A mower deck is raised by two cross shafts that rock through 50 degrees. We need the shaft's body. It turns on fixed 12 mm pins at both ends, in flanged bronze bushes of 16 mm outside, 20 long with a 2.5 mm flange. The frame's faces are 822 mm apart, and each end needs 3 mm for shims and 0.5 mm of play.

Welded on are 8 mm thick arms. From mid-length, the levers' inner faces are at 387 mm each side; the cranks' are at 352 mm on the front shaft and 300 on the rear. If one corner of the deck jams, 180 N m twists the shaft. It works in wet grass and dust; 800 a year.

Both shafts can share one body, because only the welded arms differ. Taking flange, shims and play off each end leaves a length of 810 mm.

It is sawn from S235 tube, 25 mm outside with a 5 mm wall. The 15 mm bore is just under the bush's size, so boring and reaming the seats takes only half a millimetre a side and still leaves 4.5 mm of wall. A thin-walled tube would need turned plugs welded in to hold the bushes.

In torsion the reamed ends have 2,556 mm³, so 180 N m gives 70 MPa.

Welding the arms on pulls the ends out of true. A reamer would only follow the pulled bore, so the seats, 24 mm deep, are afterwards bored on one common axis, which brings both ends into line, and then reamed to 15.98 mm, which gives the bushes a press fit. Half a millimetre a side is all that this can correct: a shaft whose ends are further out is straightened first.

The model, in build123d:

```python
"""Lift tube."""

from build123d import *

CUT = Mode.SUBTRACT
Z = Vector(0, 0, 1)
SIDES = {1: "right", -1: "left"}
TUBE_W = 30
RAIL_X = 430
RAIL_IN = RAIL_X - TUBE_W / 2
SHAFT_D = 25
SHAFT_WALL = 5
BUSH_D = 16
BUSH_L = 20
BUSH_FLANGE = 2.5
SLEEVE_L = TUBE_W + 4
SHIMS, END_PLAY = 3, 0.5  # packs of 0 to 6 take up what frame, shafts and deck are out after welding
SLEEVE_X = RAIL_IN + TUBE_W - SLEEVE_L
SHAFT_HALF = SLEEVE_X - END_PLAY - SHIMS - BUSH_FLANGE


def frame(at, z=Z, x=None):
    return Location(Plane(Vector(at), x_dir=x, z_dir=z))


def boss(points, d, length, way=Z, mode=Mode.ADD):
    """A cylinder from each point."""
    with Locations(*[frame(p, way) for p in points]):
        Cylinder(d / 2, length, align=(Align.CENTER, Align.CENTER, Align.MIN), mode=mode)


def holes(points, d, depth, way=Z):
    boss(points, d, depth, way, CUT)


with BuildPart() as part:
    boss([(0, 0, -SHAFT_HALF)], SHAFT_D, 2 * SHAFT_HALF)
    holes([(0, 0, -SHAFT_HALF)], SHAFT_D - 2 * SHAFT_WALL, 2 * SHAFT_HALF)
    for s in SIDES:
        holes([(0, 0, s * SHAFT_HALF)], BUSH_D - 0.02, BUSH_L + 4, Z * -s)

result = part.part
```
